This piece closes the bottom and ends of a tracked sprayer's base tub; 50 a year, washed daily. From rear datum (x), centreline (y) and ground (z), its outer faces are z 200, x 65 and x 1077, and its ends carry the deck at z 354. Separate side walls have inner faces at y ±328, stepping at x 584 to ±176. It holds a 40 kg battery (M8, x 103/557, y ±230), a cover (M5, x 697/903, y ±122) and M5 stud pairs at: 732/868, ±76; 924/1060, 122; 757/843, 0; 956/1028, −66; 946/1038, −135; 944/1040, −4 and 52; 109/311, 297. Through the rear wall pass 36 mm grommets (y ±90, z 314), ribs 10 wide and 24 deep (y ±250), and hinge parts beyond y ±303 above z 310. Two cylinders press on lugs at x 558, y ±298.5, 7 kN each. Two cross beams, box tubes 60 wide and 40 high, are welded on beneath at x 350 and 596 and carry the floor.

The floor must take welded lugs, a heavy battery and many studs, and let wash water out. I use 4 mm S235, cut by laser, with both end walls bent up at 5 mm inside radius. Only the ends are folded: the plan steps from wide to narrow, and walls folded from the same blank would leave open corners at each step. The side walls are therefore welded on, with 0.2 mm of gap, and small slanted corners at the step follow their bends. The inner one of these is 5 mm each way, which leaves a gap of 0.48 mm to the side wall's bend, whose outer radius is 9 mm; at 6 mm each way it would run 0.23 mm into that bend.

The floor has 9 mm holes for the battery's M8, 5 mm holes for the pressed studs, drilled in a jig, and two 12 mm drains, one near each end. The ribs' notches are 16 wide and 27 deep, which leaves 3 mm round each rib. At both rear corners the wall is cut down to z 310 for the hinge.

CAD program (OpenSCAD, mm):

```openscad
// Tub floor.

$fn = 96;
eps = 0.1;

SIDES = [-1, 1];
CLEAR_M8 = 9;  // clearance hole
TUB_T = 4;
TUB_BEND = 5;
TUB_REAR = 65;
TUB_STEP = 588;
TUB_FRONT = 1077;
TUB_WIDE = 332;  // half widths
TUB_NARROW = 180;
TUB_BOTTOM = 200;
TUB_TOP = 354;
GROMMET_HOLE = 36;
REAR_GROMMETS = [[-90, 314], [90, 314]];  // y, z
HINGE = [15, 336];
RIB_T = 10;
RIB_Y = 313.5;
HINGE_LUG_FACE = RIB_Y - 0.5;
HINGE_LUG_FOOT = 56;
HINGE_BLOCK = [24, 30];  // the block ties the lug to the side wall
HINGE_SILL = HINGE[1] - HINGE_LUG_FOOT + HINGE_BLOCK[1];
TAIL_NOTCH = [16, 27];
UPRIGHT_Y = 250;
BATTERY = [330, 0, 430, 540, 118];
BATTERY_SCREWS = [for (a = SIDES, b = SIDES) [BATTERY[0] + a * (BATTERY[2] / 2 + 12), b * 230]];
RECEIVER_COVER = [800, 0, 184, 276, 110];
LIP_STUDS = [for (a = SIDES, b = SIDES) [RECEIVER_COVER[0] + a * (RECEIVER_COVER[2] / 2 + 11), b * 122]];
DRIVER = [120, 76, 48];
EAR = 8;
TRACK_DRIVERS = [for (s = SIDES) [800, s * 76]];
ROW_X = 992;  // the units in front of the receiver
FAN_DRIVER = [ROW_X, 122];
RECEIVER = [800, 0, 70, 44, 24];
CONTACTOR = [ROW_X, -66, 56, 48, 72];
FUSE_HOLDER = [ROW_X, -135, 76, 30, 30];
BUS_BLOCK = [ROW_X, -4, 80, 44, 36];
LIFT_DRIVER = [ROW_X, 52, 80, 44, 30];
LIFT_PUMP = [210, 297, 186, 50, 104];

// The two studs under a cased unit.
function ears(unit) = [for (a = SIDES) [unit[0] + a * (unit[2] / 2 + EAR), unit[1]]];

// The M5 studs of the units that stand on the tub's floor.
drivers = [for (place = concat(TRACK_DRIVERS, [FAN_DRIVER])) concat(place, DRIVER)];
units = concat(drivers, [RECEIVER, CONTACTOR, FUSE_HOLDER, BUS_BLOCK, LIFT_DRIVER, LIFT_PUMP]);
floor_studs = [for (unit = units) each ears(unit)];

wide = TUB_WIDE - TUB_T - 0.2;
narrow = TUB_NARROW - TUB_T - 0.2;
step = TUB_STEP - TUB_T - 0.2;
half = [
    [TUB_REAR - eps, wide], [step - 4, wide], [step, wide - 4],
    [step, narrow + 5], [step + 5, narrow], [TUB_FRONT + eps, narrow]
];  // the slanted corners clear the side walls' bends

// Holes through the floor.
module holes(d, places) {
    for (p = places)
        translate([p[0], p[1], TUB_BOTTOM - eps])
            cylinder(d = d, h = TUB_T + 2 * eps);
}

// Side view of a trough with bottom corners of radius r, about the centres of the bends.
module trough(r, top) {
    inset = TUB_T + TUB_BEND;
    z = TUB_BOTTOM + inset;
    hull() {
        for (x = [TUB_REAR + inset, TUB_FRONT - inset])
            translate([x, z]) circle(r);
        translate([TUB_REAR + inset - r, z])
            square([TUB_FRONT - TUB_REAR - 2 * (inset - r), top - z]);
    }
}

// The floor with its rear and front walls bent up.
module folded() {
    intersection() {
        rotate([90, 0, 0])
            linear_extrude(2 * TUB_WIDE, center = true)
                difference() {
                    trough(TUB_BEND + TUB_T, TUB_TOP);
                    trough(TUB_BEND, TUB_TOP + 1);
                }
        translate([0, 0, TUB_BOTTOM - 1])
            linear_extrude(TUB_TOP - TUB_BOTTOM + 2)
                polygon(concat(half, [for (i = [len(half) - 1 : -1 : 0]) [half[i][0], -half[i][1]]]));
    }
}

// Openings in the rear wall, in y and z.
module rear_openings() {
    for (p = REAR_GROMMETS)
        translate(p) circle(d = GROMMET_HOLE);
    for (s = SIDES) {
        translate([s * UPRIGHT_Y, TUB_TOP])
            offset(r = 3)
                square([TAIL_NOTCH[0] - 6, 2 * TAIL_NOTCH[1] - 6], center = true);
        translate([s * TUB_WIDE, TUB_TOP])
            square([2 * (TUB_WIDE - HINGE_LUG_FACE + RIB_T + 0.3), 2 * (TUB_TOP - HINGE_SILL)], center = true);
    }
}

difference() {
    folded();
    holes(CLEAR_M8, BATTERY_SCREWS);
    holes(5, concat(floor_studs, LIP_STUDS));
    holes(12, [[TUB_REAR + 35, 0], [TUB_FRONT - 25, -100]]);  // drains
    translate([TUB_REAR - eps, 0, 0])
        rotate([90, 0, 90])
            linear_extrude(TUB_T + 2 * eps)
                rear_openings();
}
```
